- Purpose: holds a small servo motor inside a robot's elbow and lets its toothed belt be tightened.
- Datum: motor axis at the motor's front face; the shaft points forward and the reducer axis is 54 mm above.
- Motor: 40 mm square, 30 mm pilot, four M3 screws on a 46 circle, body to the rear.
- Casting: an upright machined pad 34 mm to the left, seen from behind the motor, with M4 threads 30 above the axis, 16 and 36 behind the face. Screws go in from the open side, across the motor.
- Belt: pull about 100 N upward, 21 mm ahead of the face. Travel needed ±2 mm.
- Closed, dry room, 0 to 45 °C.
- 300 a year.

The motor's face and the casting's pad stand square to each other, so one fold joins them. I cut the bracket from 3.04 mm DC01 and bend it once. The face plate takes the motor, and the leg runs back beside the motor's body and lies on the pad.

At the fold the plate rises to 40 mm above the axis. That puts the two M4 screws above the motor, whose top is at 20 mm, so a driver passes over it. Their holes are upright slots with 4 mm between centres, which gives the ±2 mm for the belt.

The belt's pull twists the plate with 100 × 21 = 2.1 N m. Across the 44 mm strip beside the motor that is 3 × 2,100/(44 × 3.04²) = 15 MPa. The M3 threads are tapped in the sheet, six turns deep. Zinc plating keeps rust off.

The model, in CadQuery:

```python
"""J4 motor bracket. Origin on the motor's axis at its front face; z points forward along the shaft, y up to the reducer, x to the pad."""

import math
import cadquery as cq

CLEAR = {3: 3.4, 4: 4.5, 5: 5.5, 6: 6.6, 8: 9, 10: 11, 12: 13.5}

THICK_SHEET = 3.04
WRIST_MOTOR_PCD, WRIST_MOTOR_BOLT, WRIST_MOTOR_PILOT = 46, 3, 30
J4_MOTOR_X, J4_PAD_Y = 182, 34
TENSION = 2

t = THICK_SHEET
bend_x = J4_PAD_Y - 2 * t
leg_end = -t - 41
diagonal = math.sqrt(0.5)

# motor plate
plate = (
    cq.Workplane("XY")
    .polyline([(-22, -22), (bend_x, -22), (bend_x, 40), (19, 40), (19, 22), (-22, 22)])
    .close()
    .extrude(t)
    .edges("|Z and <X")
    .fillet(6)
    .edges(cq.selectors.NearestToPointSelector((19, 22, t / 2)))
    .fillet(3)
    .faces(">Z")
    .workplane(origin=(0, 0, 0))
    .hole(WRIST_MOTOR_PILOT + 0.3)
    .faces(">Z")
    .workplane(origin=(0, 0, 0))
    .polarArray(WRIST_MOTOR_PCD / 2, 45, 360, 4)
    .hole(WRIST_MOTOR_BOLT)
)

# bend and leg, folded down from the plate's edge
flange = (
    cq.Workplane("XZ", origin=(0, 40, 0))
    .moveTo(bend_x, t)
    .threePointArc((bend_x + 2 * t * diagonal, -t + 2 * t * diagonal), (J4_PAD_Y, -t))
    .lineTo(J4_PAD_Y, leg_end)
    .lineTo(J4_PAD_Y - t, leg_end)
    .lineTo(J4_PAD_Y - t, -t)
    .threePointArc((bend_x + t * diagonal, -t + t * diagonal), (bend_x, 0))
    .close()
    .extrude(62)
    .edges("|X and <Z")
    .fillet(3)
)

# slots along y, to tension the belt
slots = (
    cq.Workplane("YZ", origin=(J4_PAD_Y - t, 0, 0))
    .pushPoints([(30, 146 - J4_MOTOR_X), (30, 166 - J4_MOTOR_X)])
    .slot2D(2 * TENSION + CLEAR[4], CLEAR[4])
    .extrude(t)
)

result = plate.union(flange).cut(slots)
```
